The gears of a servo run on fixed steel pins, whose ends need support in a moulded plastic case.

- Pin: hardened steel, 2.0 mm in diameter. It is dropped in by hand at assembly.
- Seats: blind holes, 3.12 mm in diameter, in plastic bosses of 5.0 mm outside diameter. Measured from the mouth, they are 1.6 mm deep in one place and 1.8 mm in two. The same part has to serve all three.
- Clearance: at the 1.6 mm seat a gear turns 0.3 mm above the mouth.
- Load: up to 165 N sideways at stall, from either direction.
- It must stay put without glue, from -10 to 55 °C.
- 300,000 a year, three in each servo.

Set straight into plastic, the pin would press on 2.0 x 1.8 mm, or 46 MPa at 165 N. A bush 3.2 mm across lowers that to 29 MPa and still leaves 0.9 mm of boss around it.

It is 1.8 mm long. That fills the deeper seats and stands 0.2 mm proud of the shallow one, 0.1 mm short of the gear.

Brass C360 turns quickly from bar, which matters at 300,000 a year. The outside is knurled to grip the plastic, and the bore is reamed to 2.01 mm so that the pin drops in with little play. Both ends have the same 0.15 mm chamfers inside and out, so nobody has to check which way round it goes.

CAD program (FreeCAD, mm):

```python
"""Pin bush. Its knurl is drawn as a plain cylinder over the crests."""

import FreeCAD as App
import Part
from FreeCAD import Vector

BREAK = 0.15
BUSH_D = 3.2
BUSH_BORE = 2.01
BUSH_L = 1.8


def turned(*profile):
    """Half section through (diameter, z) points, ready to revolve about z."""
    points = [Vector(d / 2, 0, z) for d, z in profile]
    return Part.Face(Part.makePolygon(points + points[:1]))


def bore_profile(d, low, high):
    """A bore with both mouths broken."""
    return turned((0, low), (d + 2 * BREAK, low), (d, low + BREAK), (d, high - BREAK), (d + 2 * BREAK, high), (0, high))


bush = Part.makeCylinder(BUSH_D / 2, BUSH_L)
bush = bush.makeChamfer(BREAK, [e for e in bush.Edges if isinstance(e.Curve, Part.Circle)])
bush = bush.cut(bore_profile(BUSH_BORE, 0, BUSH_L).revolve(Vector(0, 0, 0), Vector(0, 0, 1), 360))

result = bush
Part.show(result)
```
